In a robot's thigh, two flat webs, their middles 28 mm apart fore and aft, join a wide knee to a narrower upper part. Design one web. Heights count from the knee axis, widths from the leg's middle.

Two knee plates have inner faces at 47.5 mm, with 2.9 mm holes at heights 56 and 68 and a 5.4 x 4.4 mm slot at 62. They end at 71.5. Above them, from 72.5 up, two thigh rails have inner faces at 26.5 mm, holes at 77 and 124, and an 8.4 x 4.4 mm slot at 100.5. All four plates are 3 mm thick. The knee servos' cases reach up to height 52. Each knee plate brings in up to 8.4 N m about the knee axis. Twelve webs a year.

The two widths give an upturned T: a foot 95 mm wide between the knee plates and a stem 53 mm wide between the rails. The foot starts at height 53, just above the servos.

A torque of 8.4 N m reaches the webs as a couple: 8.4 / 0.028 = 300 N at each end of the foot. The rails take it up 21 mm further in, so the foot's middle bends with 6.3 N m. The strip left there is 12 mm high and 4 thick, which gives 6300 / 96 = 66 MPa, well within 6061-T6.

Above it I open a window with one diagonal brace. Tabs fit the four slots and carry shear, while M2.5 threads, 9 mm deep in the edges, hold the plates on. A thickness of 4 mm leaves 0.75 mm on each side of a thread. The outline is laser cut, and the threads are drilled in a jig.

The part in build123d (millimetres):

```python
"""Thigh web. An upturned T: its foot bridges the two knee servos, its stem stands between the thigh's rails."""

import math
from collections import namedtuple
from build123d import *

X = Vector(1, 0, 0)
RAIL = 3
WEB = 4
M25 = 2.5
TAP_DEPTH = 9  # holes in the web's edges
TAB, SHORT_TAB, TAB_PLAY, LEAD_IN = 8, 5, 0.4, 0.5  # tabs that locate each web in its rails
RIB, BAR, WINDOW_R = 3.5, 6, 1.5  # truss members; bars carry the edge screws


class Servo(namedtuple("Servo", "name width length depth nose lug_x rows ridge horn_d circle thread sockets grams")):
    """Origin on the output axis, amid the case; +Z toward the horn, +Y toward the nose."""

    tail = property(lambda s: s.length - s.nose)
    lug = property(lambda s: s.depth / 2 - LUG_STEP)  # faces that plates are screwed to
    face = property(lambda s: s.depth / 2 + HORN_GAP + HORN_T)  # faces of horn and idler
    ridge_end = property(lambda s: s.tail - 5.6)


LUG_STEP = 2.5
HORN_GAP = 0.5
HORN_T = 3
LARGE = Servo("Leg servo", 40.2, 65.1, 46, 13, 17.3, (0, 22, 44), 14.2, 28, 22, M25, "tail", 153)
KNEE_GAP = 8  # between the two knee servos; the ankle's lead bends in it
KNEE_X = (LARGE.depth + KNEE_GAP) / 2
KNEE_LUG = KNEE_X + LARGE.lug
KNEE_PLATE_SCREWS, THIGH_RAIL_SCREWS = (56, 68), (77, 124)
THIGH_STEP = 71.5


def panel(x0, x1, y0, y1, r=0, mode=Mode.ADD):
    with Locations(((x0 + x1) / 2, (y0 + y1) / 2)):
        if r:
            RectangleRounded(abs(x1 - x0), abs(y1 - y0), r, mode=mode)
        else:
            Rectangle(abs(x1 - x0), abs(y1 - y0), mode=mode)


def shape(corners, mode=Mode.ADD):
    """A polygon through (x, y) or (x, y, radius)."""
    with BuildSketch() as outline:
        with BuildLine():
            Polyline(*[c[:2] for c in corners], close=True)
        make_face()
        for x, y, r in (c for c in corners if len(c) == 3 and c[2]):
            fillet(outline.vertices().sort_by_distance((x, y, 0))[0], r)
    add(outline.sketch, mode=mode)


def both(half):
    """The corners of a right half, then those of its mirror image."""
    return [*half, *[(-c[0], *c[1:]) for c in reversed(half)]]


def mean(values):
    return sum(values) / len(values)


def bay(x0, x1, y0, y1, braces="X", top=None):
    """A truss opening braced by X, / or \\; top gives its x0 and x1 at y1 if it tapers."""
    corners = [Vector(x0, y0), Vector(x1, y0), *(Vector(x, y1) for x in reversed(top or (x0, x1)))]
    with BuildSketch() as opening:
        shape([(c.X, c.Y) for c in corners])
        for a, b in {"X": ((0, 2), (1, 3)), "/": ((0, 2),), "\\": ((1, 3),), "": ()}[braces]:
            run = corners[b] - corners[a]
            with Locations((corners[a] + corners[b]) / 2):
                Rectangle(run.length + 2 * RIB, RIB, rotation=math.degrees(math.atan2(run.Y, run.X)), mode=Mode.SUBTRACT)
        fillet(opening.vertices(), WINDOW_R)
    add(opening.sketch, mode=Mode.SUBTRACT)


def tabs(x, y, reach, length=TAB):
    """A chamfered tab on each side edge, a little short of the rail's outer face."""
    long = reach - TAB_PLAY
    with BuildSketch() as tab:
        panel(-1, long, -length / 2, length / 2)
        chamfer(tab.vertices().group_by(Axis.X)[-1], LEAD_IN)
    with Locations(Location((x, y), 0), Location((-x, y), 180)):
        add(tab.sketch)


def bore(points, way, d, depth):
    """Holes that start at the points, on faces that look along way."""
    with Locations(*[Plane(Vector(p), z_dir=way) for p in points]):
        Cylinder(d / 2, depth, align=(Align.CENTER, Align.CENTER, Align.MAX), mode=Mode.SUBTRACT)


def side_taps(x, ys, t=WEB, thread=M25):
    for way in (1, -1):
        bore([(way * x, y, t / 2) for y in ys], X * way, thread, TAP_DEPTH)


(base, upper), (low, high) = KNEE_PLATE_SCREWS, THIGH_RAIL_SCREWS
with BuildPart() as web:
    with BuildSketch():
        shape(both([(KNEE_LUG, base - BAR / 2), (KNEE_LUG, THIGH_STEP), (LARGE.face, THIGH_STEP, 1), (LARGE.face, high + BAR / 2)]))
        tabs(KNEE_LUG, mean(KNEE_PLATE_SCREWS), RAIL, SHORT_TAB)
        tabs(LARGE.face, mean(THIGH_RAIL_SCREWS), RAIL)
        bay(-23, 23, low + BAR / 2, high - BAR / 2, "/")
        shape(both([(15, upper - 3, 2), (15, low + BAR / 2 + 0.1)]), Mode.SUBTRACT)
    extrude(amount=WEB)
    side_taps(KNEE_LUG, KNEE_PLATE_SCREWS)
    side_taps(LARGE.face, THIGH_RAIL_SCREWS)

result = web.part
```
